Two 18 mm wheels pinch solder wire and push it straight down. This part catches the wire below them and passes it into a feed tube.

Measured from the pinch point:
- The wheels reach 9 mm down.
- The housing face stands 10.5 mm to the left of the wire. It has two M3 threads, 12 mm in front of the wire, 17 and 25 mm down.
- The tube ends in a nipple with a 5.9 mm spigot, 10 mm long, and a 10 mm shoulder that seats 30 mm down. Its bore is 1.6 mm.
- Wire from 0.5 to 1.2 mm must thread itself, with no step to catch on.
- The nipple comes out without tools at each change of wire. A jammed wire pushes on it with up to 58 N, if the wheels don't slip first.
- 600 a year.

Thin wire bends where nothing guides it, so the block starts as high as the wheels allow: 12 mm below the pinch point, 3 mm clear of their rims. A 60° funnel with a 4 mm mouth leads the wire into a 1.4 mm hole, which leaves the thickest wire 0.2 mm of play.

From below, a 6 mm socket takes the spigot. It is 10.5 mm deep, so the nipple's shoulder seats before its end does. That leaves a 0.5 mm gap between the two bores, which the spigot's play can set 0.05 mm out of line; threading 0.5 mm wire across it is to be tested. If the hole were 1.6 mm like the nipple's bore, the nipple's square rim would be a 0.05 mm step where none is allowed. The edge of the 1.4 mm hole lies at most 0.75 mm from the nipple's axis, inside the bore's radius of 0.8 mm. But wire of 0.5 mm can still lean by some 0.09 mm across the gap, which takes its side out to 0.84 mm and onto a square rim. So before the parts are made, that rim still needs a 60° mouth of 2.5 mm, which reaches out to 1.25 mm; its designer is asked for it, and the test is to be made with it. An M3 thread from the right opens into the socket for a thumb screw. Fingers give about 0.2 N m, or some 330 N on the spigot, and friction of 0.15 at the screw's tip and at the wall opposite then holds about 100 N against the 58 N of a jam.

The block is milled from 6061, 19 × 28 × 18 mm, and the wire's path is drilled from both ends. Its two fixing screws pass in front of the wire, with their heads sunk 4 mm.

CAD program (OpenSCAD, mm):

```openscad
// Outlet block. Its origin lies on the wire, in its underside.

$fn = 96;

CLEARANCE = 3.4;  // M3
COUNTERBORE = 6;  // M3
BODY_XS = [-5, 3, 13];
WIRE_X = 23.5;
OUTLET = [19, 28, 18];
OUTLET_SCREWS = [-12, [5, 13]];
THUMB_Z = 6;

left = BODY_XS[2] - WIRE_X;
right = left + OUTLET[0];
eps = 0.01;

// A hole from the origin down along -z.
module recess(d, depth) {
    translate([0, 0, -depth])
        cylinder(d = d, h = depth + eps);
}

// A cone down along -z, d wide at the origin.
module funnel(d, angle) {
    depth = d / 2 / tan(angle / 2);
    translate([0, 0, -depth])
        cylinder(r1 = 0, r2 = d / 2 + eps * tan(angle / 2), h = depth + eps);
}

module counterbore(depth, sink) {
    recess(CLEARANCE, depth);
    recess(COUNTERBORE, sink);
}

// Holes with a mouth of 60 degrees that leads a wire in.
module flare(d, depth, mouth) {
    recess(d, depth);
    funnel(mouth, 60);
}

difference() {
    translate([left, -3 - OUTLET[1] / 2, 0])
        cube(OUTLET);

    rotate([180, 0, 0])
        recess(6, 10.5);

    // narrower than the nipple's bore of 1.6, whose rim then stands clear
    translate([0, 0, OUTLET[2]])
        flare(1.4, OUTLET[2] - 10, 4);

    for (z = OUTLET_SCREWS[1])
        translate([right, OUTLET_SCREWS[0], z])
            rotate([0, 90, 0])
                counterbore(OUTLET[0] + eps, 4);

    // M3 thread for the thumb screw
    translate([right, 0, THUMB_Z])
        rotate([0, 90, 0])
            recess(3, right - 2);
}
```
